Each arm of a quadcopter folds down at a joint. This is the joint's fixed half. Datum: the joint face, on the arm's axis.

- Arm stub: tube 40 mm outside, 39 mm inside, ending 5.5 mm behind the face. Four 2.7 mm holes lie 6 mm from its end, at 45° to the upright.
- Hinge: a 4 mm pin across the arm, 17 mm below the axis. The moving half has a central tongue there, 20 mm wide with a 4 mm radius.
- Latch: a 5 mm plunger across the arm, 17 mm above the axis, entering a tongue 4 mm wide with a 4 mm radius. Its 4.7 mm spring seats 19 mm to one side of the middle; a 3 mm stem passes on outward.
- Cables pass through a nylon bush in a 14 mm bore. The bush fits a web 2.5 mm thick; its flange, 17 mm across and 1 mm thick, lies behind the web.
- A foam ring, 16.7 x 20.3 x 1.5 mm, is to be squeezed to 1 mm.
- Peak thrust closes the joint with 7.4 N m, and pulls the pin with 260 N.
- 800 a year, outdoors.

Pin and plunger must run parallel across the full width, so I mill the collar from a 6061 block and ream both bores in line.

The flange is 42 mm square and 5.5 mm thick. Knuckles of 4 mm radius stand on either side of each tongue with 0.1 mm play, and 4.2 mm deep reliefs clear the tongues. Each lower knuckle takes 130 N over 10.9 mm, with 2 mm of wall round the pin: about 3 MPa.

The spigot is 38.8 mm across, which leaves a 0.1 mm bond line in the tube, and 14 mm long. Its wall is only 1.1 mm, but four flats in the bore leave 3.4 mm behind each M2.5 screw. A pocket behind the flange, 35 x 20 mm, leaves the 2.5 mm web that the cable bush needs, clears the bush's flange and saves weight.

The 5 mm plunger bore steps to 4.8 mm and then 3.2 mm, which makes the spring's seat. A groove 1 mm deep squeezes the foam ring by a third.

CAD program (CadQuery, mm):

```python
"""Inner collar."""

import cadquery as cq

GLUE = 0.1  # bond line
LEAD_IN = 0.4
CLEAR = {2: 2.2, 2.5: 2.7, 3: 3.2, 4: 4.3}  # ISO 273, fine
ARM_D, ARM_WALL = 40, 0.5  # the wall tunes the arms to lie between the rotors' turning and their blade pass
SPIGOT_D = ARM_D - 2 * ARM_WALL - 2 * GLUE
TUBE_SCREW_X, TUBE_SCREW_ANGLES = 6, (45, 135, 225, 315)  # from the tube's end
COLLAR_W, COLLAR_T = 42, 5.5
COLLAR_SPIGOT, COLLAR_BORE, COLLAR_FLATS, WIRE_BORE = 14, 36.6, 32, 14  # the bore has a flat behind each screw
COLLAR_POCKET, COLLAR_WEB = (35, 20), 2.5  # behind the joint face, between the knuckles
PIN_Z, KNUCKLE_R = 17, 4
KNUCKLE_W, TONGUE_W, KNUCKLE_PLAY = 20, 4, 0.1
RELIEF_DEPTH, RELIEF_Z, RELIEF_CORNER = 4.2, 11.4, 1.5
SEAL_D = 18.5
SEAL_GROOVE_W = 2
SEAL_GROOVE_DEPTH = 1
PIN_D = 4
PLUNGER_D = 5
SPRING_BORE, SPRING_SEAT = 4.8, 19


def tube_screw_places(x):
    """Where the four screws of a collar pass the tube's outside, with z pointing outward."""
    return [cq.Location((x, 0, 0), (1, 0, 0), a) * cq.Location((0, 0, ARM_D / 2)) for a in TUBE_SCREW_ANGLES]


def collar_bore(way):
    plane = cq.Workplane("YZ", origin=(way * COLLAR_T, 0, 0))
    return (
        plane.rect(COLLAR_FLATS, COLLAR_FLATS)
        .extrude(way * COLLAR_SPIGOT)
        .intersect(plane.circle(COLLAR_BORE / 2).extrude(way * COLLAR_SPIGOT))
        .edges("|X")
        .fillet(6)
        .rotate((0, 0, 0), (1, 0, 0), TUBE_SCREW_ANGLES[0])
    )


def collar_pocket(way):
    return cq.Workplane("YZ", origin=(way * COLLAR_WEB, 0, 0)).slot2D(*COLLAR_POCKET).extrude(way * COLLAR_T)


def collar(way, knuckles, reliefs):
    """Flange, spigot and knuckles of half a fold. way: the side of the joint face that it lies on; knuckles and reliefs: (side in z, y from, y to)."""
    spigot = (
        cq.Workplane("YZ", origin=(way * COLLAR_T, 0, 0))
        .circle(SPIGOT_D / 2)
        .extrude(way * COLLAR_SPIGOT)
        .faces(">X" if way > 0 else "<X")
        .chamfer(LEAD_IN)
    )
    half = (
        cq.Workplane("YZ")
        .rect(COLLAR_W, COLLAR_W)
        .circle(WIRE_BORE / 2)
        .extrude(way * COLLAR_T)
        .union(spigot)
        .cut(collar_bore(way))
        .cut(collar_pocket(way))
    )
    for side, y0, y1 in reliefs:
        half = half.cut(
            cq.Workplane("YZ", origin=(0, (y0 + y1) / 2, side * COLLAR_W / 2))
            .rect(y1 - y0, COLLAR_W - 2 * RELIEF_Z)
            .extrude(way * RELIEF_DEPTH)
            .edges("|X")
            .fillet(RELIEF_CORNER)
        )
    for side, y0, y1 in knuckles:
        half = half.union(
            cq.Workplane("XZ", origin=(0, y0, side * PIN_Z)).circle(KNUCKLE_R).extrude(-(y1 - y0))
        )
    for place in tube_screw_places(way * (COLLAR_T + TUBE_SCREW_X)):
        half = half.cut(cq.Workplane(cq.Plane(place)).circle(2.5 / 2).extrude(-5))  # M2.5
    return half


SIDE = COLLAR_W / 2
FORK = KNUCKLE_W / 2 + KNUCKLE_PLAY
SLOT = TONGUE_W / 2 + KNUCKLE_PLAY
INNER_KNUCKLES = [(-1, -SIDE, -FORK), (-1, FORK, SIDE), (1, -SIDE, -SLOT), (1, SLOT, SIDE)]
INNER_RELIEFS = [(-1, -FORK, FORK), (1, -SLOT, SLOT)]

# groove for the seal
groove = (
    cq.Workplane("YZ")
    .circle((SEAL_D + SEAL_GROOVE_W) / 2)
    .circle((SEAL_D - SEAL_GROOVE_W) / 2)
    .extrude(-SEAL_GROOVE_DEPTH)
)
pin = cq.Workplane("XZ", origin=(0, SIDE, -PIN_Z))
plunger = cq.Workplane("XZ", origin=(0, SIDE, PIN_Z))

result = (
    collar(-1, INNER_KNUCKLES, INNER_RELIEFS)
    .cut(groove)
    .cut(pin.circle(PIN_D / 2).extrude(COLLAR_W))  # H7
    .cut(plunger.circle(PLUNGER_D / 2).extrude(SIDE + SPRING_SEAT - 0.6))  # H7
    .cut(plunger.circle(SPRING_BORE / 2).extrude(SIDE + SPRING_SEAT))
    .cut(plunger.circle(CLEAR[3] / 2).extrude(COLLAR_W))
)
```
